Under a painting robot's forearm hang a signal connector, a battery and their cables. Design the cover that encloses them and keeps purge air in.

Measure from the elbow axis: x is negative toward the gun, z is up and y sideways from the forearm's middle. The forearm's flat underside is at z = -130, with a sealing area from x = -314 to 73 and y = -113 to 113. The seal takes 1.6 mm, and the face can be tapped near its edges.

The connector's plugs reach z = -174. A 14 mm cable loops down to z = -257, and an air tube ends at z = -270. The lower arm swings past at y = -132, so nothing may stand beyond y = -125.

Pressure inside can reach 1.5 kPa. Paint must wipe off, and the cover comes off whenever the battery is changed. 300 a year.

The cable loop and the air outlet set the depth, so the cover reaches z = -290 with a 5 mm floor. A tub this deep, with a thick sealing rim, suits a sand casting in A356 at 300 a year. The sides lean inward by 10°, which lets the pattern draw and gives paint no ledge.

The widest point is 113 mm from the middle, so the arm passes with 19 mm to spare.

Twelve M6 screws go up from below, six a side. An outer flange would take up that gap, so each screw stands in a groove in the side wall, 14.5 mm wide at most and 12.7 mm at the screw's head, which bears on 12.4 mm of metal.

Pressure is no problem: 1.5 kPa on 0.087 m² is 131 N. Sealing is harder. No screw stands across the two ends, where 208 mm depends on the stiffness of the 22 mm rim. That is the first place to leak-test.

The model, in build123d:

```python
"""Belly cover."""

import math
from collections import namedtuple
from functools import cache
from build123d import *

PRINT = 25  # how far a cored opening runs on past its face
LEAD_IN = 0.5
SPOT_FACE = 1.5  # how far a screw's seat is sunk into a casting's skin
GASKET_GAP = 1.6
PITCH = {3: 0.5, 4: 0.7, 5: 0.8, 6: 1, 8: 1.25, 10: 1.5, 12: 1.75, 16: 2}
CLEAR = {3: 3.4, 4: 4.5, 5: 5.5, 6: 6.6, 8: 9, 10: 11, 12: 13.5, 16: 17.5}
WAYS = {sign + axis: Vector(*(s * (axis == a) for a in "XYZ")) for axis in "XYZ" for sign, s in (("+", 1), ("-", -1))}
PLANES = {"X": Plane.YZ, "Y": Plane.XZ, "Z": Plane.XY}
Holes = namedtuple("Holes", "spots d depth kind fine", defaults=["drill", 0])  # kind: drill, tap, ream or sink; fine: a fine thread's pitch
Bore = namedtuple("Bore", "spots d depth cored fit", defaults=[0, False])  # cored: the diameter that is open beforehand


def tan(degrees):
    return math.tan(math.radians(degrees))


def point(axis, at, u, v):
    return Vector(*{"X": (at, u, v), "Y": (u, at, v), "Z": (u, v, at)}[axis])


def both_sides(points):
    return [(u, side * v) for u, v in points for side in (1, -1)]


def spots(way, at, points=((0, 0),)):
    """Places on the face that looks toward way."""
    return [Plane(point(way[1], at, u, v), z_dir=WAYS[way]) for u, v in points]


def belt(circles, inset=0):
    """The face inside a belt round circles (u, v, radius), anticlockwise; it runs on the far side of one whose radius is negative."""
    circles = [(Vector(u, v), r - inset) for u, v, r in circles]
    normals = []
    for (a, ra), (b, rb) in zip(circles, circles[1:] + circles[:1]):
        normals.append((b - a).normalized().rotate(Axis.Z, -math.degrees(math.acos((ra - rb) / (b - a).length))))
    edges = []
    for k, (centre, r) in enumerate(circles):
        before, after, (following, r_next) = normals[k - 1], normals[k], circles[(k + 1) % len(circles)]
        heading = Vector(-before.Y, before.X)
        edges += [Edge.make_tangent_arc(centre + before * r, heading, centre + after * r), Edge.make_line(centre + after * r, following + after * r_next)]
    return Face(Wire(edges))


def corner_circles(corners, inset=0, least=2):
    circles = []
    for k, (u, v, r) in enumerate(corners):
        here = Vector(u, v)
        a, b = (here - Vector(*corners[k - 1][:2])).normalized(), (Vector(*corners[(k + 1) % len(corners)][:2]) - here).normalized()
        inward = Vector(-a.Y - b.Y, a.X + b.X) / (1 + a.dot(b))
        radius = max(r - inset, least) if a.cross(b).Z > 0 else -max(r + inset, least)
        centre = here + inward * (inset + radius)
        circles.append((centre.X, centre.Y, radius))
    return circles


def rounded(corners, inset=0, least=2):
    """The face inside corners (u, v, radius), anticlockwise, drawn in by inset."""
    return belt(corner_circles(corners, inset, least))


def oblong(u0, u1, v0, v1, r):
    return [(u0, v0, r), (u1, v0, r), (u1, v1, r), (u0, v1, r)]


def laid(face, axis, at):
    return Pos(point(axis, at, 0, 0)) * (PLANES[axis] * face)


def slab(outline, axis, start, end, draft=0, edge=0, inset=0, shape=rounded):
    """An outline drawn along an axis: it narrows toward the end by the draft, and its edge there is rounded."""
    narrow = inset + abs(end - start) * tan(draft)
    faces = [rounded(outline, i, edge + 2) if shape is rounded else shape(outline, i) for i in (inset, narrow)]
    with BuildPart() as body:
        if draft:
            loft([laid(faces[0], axis, start), laid(faces[1], axis, end)], ruled=True)
        else:
            extrude(laid(faces[0], axis, start), amount=abs(end - start), dir=point(axis, end - start, 0, 0))
        if edge:
            fillet(body.faces().sort_by(getattr(Axis, axis))[-1 if end > start else 0].edges(), edge)
    return body.part.solid()


def block(x0, x1, y0, y1, z0, z1):
    return Solid.make_box(x1 - x0, y1 - y0, z1 - z0, Plane((x0, y0, z0)))


def spun(profile):
    """A profile of (radius, z) or (radius, z, corner radius), revolved about z."""
    face = rounded(profile, least=0.5) if len(profile[0]) > 2 else Face(Wire.make_polygon(profile))
    return Solid.revolve(Plane.XZ * face, 360, Axis.Z)


def pitch_of(hole):
    return hole.fine or PITCH[hole.d]


def cutter(cut):
    """The room that a hole or bore takes, below z = 0."""
    r = cut.d / 2
    if isinstance(cut, Bore):
        mouth = [(r + LEAD_IN, 0), (r, -LEAD_IN)] if cut.fit else [(r, 0)]
        return spun([(0, 0), *mouth, (r, -cut.depth), (0, -cut.depth)])
    line = [(0, 0), (r, 0), (r, -cut.depth)]
    if cut.kind == "sink":
        line[:2] = [(0, LEAD_IN), (1.04 * cut.d + LEAD_IN, LEAD_IN), (r, r - 1.04 * cut.d)]
    if cut.kind in ("tap", "ream"):
        r, deeper = (r - pitch_of(cut) / 2, 2 * pitch_of(cut)) if cut.kind == "tap" else (r - 0.1, 0.5)
        line += [(r, -cut.depth), (r, -cut.depth - deeper)]
    return spun([*line, (0, line[-1][1] - 0.6 * r)])


def machine(cuts):
    """Takes holes and bores out of the part that is being built."""
    if cuts:
        add([place.location * cutter(cut) for cut in cuts for place in cut.spots], mode=Mode.SUBTRACT)


COVER_WALL = 5
COVER_SEAT_D = 11
LOW_SEAM_Z = -130
BELLY_HALF = 113
BELLY_PLAN = oblong(-314, 73, -BELLY_HALF, BELLY_HALF, 12)
BELLY_SCREWS = both_sides([(x, 104) for x in (-275, -200, -130, -72, -22, 40)])
BELLY_Z0, BELLY_Z1, BELLY_SEAT_Z, BELLY_LEAN = LOW_SEAM_Z - GASKET_GAP, -290, LOW_SEAM_Z - 14, 10
BELLY_SIDE = [(-319, -100, 14), (-303, -200, 60), (-246, -252, 70), (-135, BELLY_Z1, 60), (12, BELLY_Z1, 40), (66, -225, 50), (75.5, -100, 14)]


def belly_body(inset):
    half = lambda z: BELLY_HALF - (BELLY_Z0 - z) * tan(BELLY_LEAN)
    with BuildPart() as body:
        add(slab(BELLY_SIDE, "Y", -150, 150, inset=inset))
        add(slab([(-half(-350), -350, 2), (half(-350), -350, 2), (half(-50), -50, 2), (-half(-50), -50, 2)], "X", -400, 200, inset=inset), mode=Mode.INTERSECT)
        fillet([e for e in body.edges() if abs((e @ 0.5).Y) > 50], 12 - inset)
        add(block(-400, 200, -200, 200, BELLY_Z0, 0), mode=Mode.SUBTRACT)
    return body.part


def screw_scoop(x, y, width, z0):
    """The shape of a groove in the cover's side, up which a screw is reached; width is that at its lower end, 5 below the cover's floor, and it narrows upward."""
    return slab(oblong(x - width / 2, x + width / 2, *sorted((y - math.copysign(width / 2, y), y * 1.4)), width / 2 - 0.5), "Z", BELLY_Z1 - 5, z0, 1.2)


@cache
def belly_outside():
    with BuildPart() as body:
        add(belly_body(0))
        add([screw_scoop(x, y, 19, BELLY_SEAT_Z - SPOT_FACE) for x, y in BELLY_SCREWS], mode=Mode.SUBTRACT)
    return body.part


@cache
def belly_room():
    with BuildPart() as room:
        add(belly_body(COVER_WALL) & block(-400, 200, -200, 200, -400, BELLY_Z0 - 8))
        add(slab(BELLY_PLAN, "Z", BELLY_Z0 + PRINT, BELLY_Z0 - 10, inset=22))
        add([screw_scoop(x, y, 29, BELLY_Z0) for x, y in BELLY_SCREWS], mode=Mode.SUBTRACT)
    return room.part


BELLY_SEATS = [Bore(spots("-Z", BELLY_SEAT_Z - SPOT_FACE, BELLY_SCREWS), COVER_SEAT_D, SPOT_FACE)]
BELLY_HOLES = [Holes(spots("+Z", BELLY_Z0, BELLY_SCREWS), CLEAR[6], 14)]
outside = belly_outside()
room = belly_room()
cuts = BELLY_SEATS + BELLY_HOLES

with BuildPart() as piece:
    add(outside)
    add(room, mode=Mode.SUBTRACT)
    machine(cuts)

result = piece.part
```
